This panel closes the housing's back and carries its services; 100 a year. Positions (x, z) are from the machine's middle, seen from the front, and the bench. The body spans x ±432, z 10–416.

M4 frame threads: (±410, 115), (±410, 317), (±200, 16), (±200, 408.5).

M3 screws: supply (50, 205), (170, 205); regulators (−147, 385), (−125, 363), (285, 385), (307, 363); cable tray (30, 42), (360, 42); drip roof (100, 276), (290, 276).

Control board: M3 standoffs at x −264, −170, −76, z 171 and 259; socket openings 32 × 14 at (−232, 183), (−194, 183), 19 × 19 at (−104, 185).

Mains inlet 28 × 48 at (320, 205); M4 earth stud (320, 255); M12 air union (60, 305).

The supply, 159 × 97 mm and 30 mm deep, 5 N, needs cooling air. The roof shelters x 20–350 below z 282 and reaches 52.4 mm out from this panel; the front panels stand 64 mm from it. The frame is earthed through this panel. Ethanol wipes.

Because the frame's earth runs through this panel, I leave it bare: a coat would have to be masked at the stud and every frame screw. It is 5052-H32 sheet, 864 × 406 × 2 mm, laser-cut flat and brushed to break its edges. Bare aluminium stands ethanol.

All services sit on one sheet, so they can be fitted to it on the bench. The board's standoffs and the earth stud are pressed into 4.2 and 4 mm holes. The supply, regulators, tray and roof take M3 screws through 3.4 mm holes. The inlet snaps into a 28.2 × 48.2 mm opening.

The supply is cooled by two rows of twelve slots, each 4 × 30 mm. One row ends 6.5 mm below the supply and the other starts 101.5 mm above it, so warm air rises past it, round the roof's front edge and out. The gap there is 64 − 52.4 = 11.6 mm, over 3500 mm² along the roof. Each row opens 12 × 117 = 1400 mm². The upper row lies above the drip roof, so a slow splash through it lands on the roof. A faster one crosses to the front panel and runs down it, 64 − 30 = 34 mm in front of the supply.

CAD program (FreeCAD, mm):

```python
"""Rear panel."""

import FreeCAD as App
import Part
from FreeCAD import Vector

CLEAR = {2.5: 2.9, 3: 3.4, 4: 4.5, 5: 5.5}  # clearance holes
WIDTH = 864
PANEL_T = 2
FOOT_H = 10
BEAM_T = 15
BEAM_TOP = 416
PANEL_EDGE, PANEL_ROWS = 22, (115, 216, 317)
REAR_EDGE_X, REAR_LOW, REAR_HIGH = (-200, 200), 16, BEAM_TOP - BEAM_T / 2
REAR_SCREWS = [(s * (WIDTH / 2 - PANEL_EDGE), z) for s in (-1, 1) for z in PANEL_ROWS[::2]] + [(x, z) for x in REAR_EDGE_X for z in (REAR_LOW, REAR_HIGH)]
KNOB_X = (-136, 296)
KNOB_Z = 374
BOARD_AT = (-170, 215)
BOARD_HOLES = [(x, y) for x in (-94, 0, 94) for y in (-44, 44)]
PORTS = {"pendant": (-62, -32, 32, 14), "serial": (-24, -32, 32, 14), "ethernet": (66, -30, 19, 19)}  # DE-9, DE-9, RJ45 on the board
SUPPLY_AT = (110, 205)
SUPPLY_HOLES = [(-60, 0), (60, 0)]
INLET_AT, INLET_SIZE, EARTH_AT, AIR_AT = (320, 205), (28, 48), (320, 255), (60, 305)
TRAY_SCREWS = [(30, 42), (360, 42)]
ROOF_SCREWS = [(100, 276), (290, 276)]
REGULATOR_HOLES = [(-11, 11), (11, -11)]
UNIT_SCREWS = [(SUPPLY_AT[0] + x, SUPPLY_AT[1] + z) for x, z in SUPPLY_HOLES] + [(k + x, KNOB_Z + z) for k in KNOB_X for x, z in REGULATOR_HOLES] + TRAY_SCREWS + ROOF_SCREWS
OVER = 1  # cutters reach this far past both faces
THROUGH = Vector(0, -PANEL_T - 2 * OVER, 0)


def holes(d, at):
    """Cylinders through the panel at (x, z) points."""
    return [Part.makeCylinder(d / 2, THROUGH.Length, Vector(x, OVER, z), THROUGH) for x, z in at]


def window(x, z, w, h):
    """A box through the panel, centred on (x, z)."""
    return Part.makeBox(w, THROUGH.Length, h, Vector(x - w / 2, -PANEL_T - OVER, z - h / 2))


def slot(x, z, length, width):
    """An upright slot through the panel, centred on (x, z)."""
    r = width / 2
    s = length / 2 - r
    a, b = Vector(x + r, OVER, z - s), Vector(x + r, OVER, z + s)
    c, d = Vector(x - r, OVER, z + s), Vector(x - r, OVER, z - s)
    wire = Part.Wire([
        Part.LineSegment(a, b).toShape(),
        Part.Arc(b, Vector(x, OVER, z + length / 2), c).toShape(),
        Part.LineSegment(c, d).toShape(),
        Part.Arc(d, Vector(x, OVER, z - length / 2), a).toShape(),
    ])
    return Part.Face(wire).extrude(THROUGH)


def shifted(points, x, y):
    return [(x + u, y + v) for u, v in points]


panel = Part.makeBox(WIDTH, PANEL_T, BEAM_TOP - FOOT_H, Vector(-WIDTH / 2, -PANEL_T, FOOT_H))

cutters = []
for x, z, w, h in PORTS.values():
    port = window(BOARD_AT[0] + x, BOARD_AT[1] + z, w, h)
    cutters.append(port.makeFillet(1, [e for e in port.Edges if e.BoundBox.YLength > PANEL_T]))
cutters.append(window(*INLET_AT, INLET_SIZE[0] + 0.2, INLET_SIZE[1] + 0.2))
for z in (135, 370):  # vents
    for i in range(12):
        cutters.append(slot(SUPPLY_AT[0] + 50 + (i - 5.5) * 12, z, 30, 4))
cutters += holes(CLEAR[4], REAR_SCREWS)
cutters += holes(CLEAR[3], UNIT_SCREWS)
cutters += holes(4.2, shifted(BOARD_HOLES, *BOARD_AT))
cutters += holes(4, [EARTH_AT])
cutters += holes(12.5, [AIR_AT])

result = panel.cut(cutters)
Part.show(result)
```
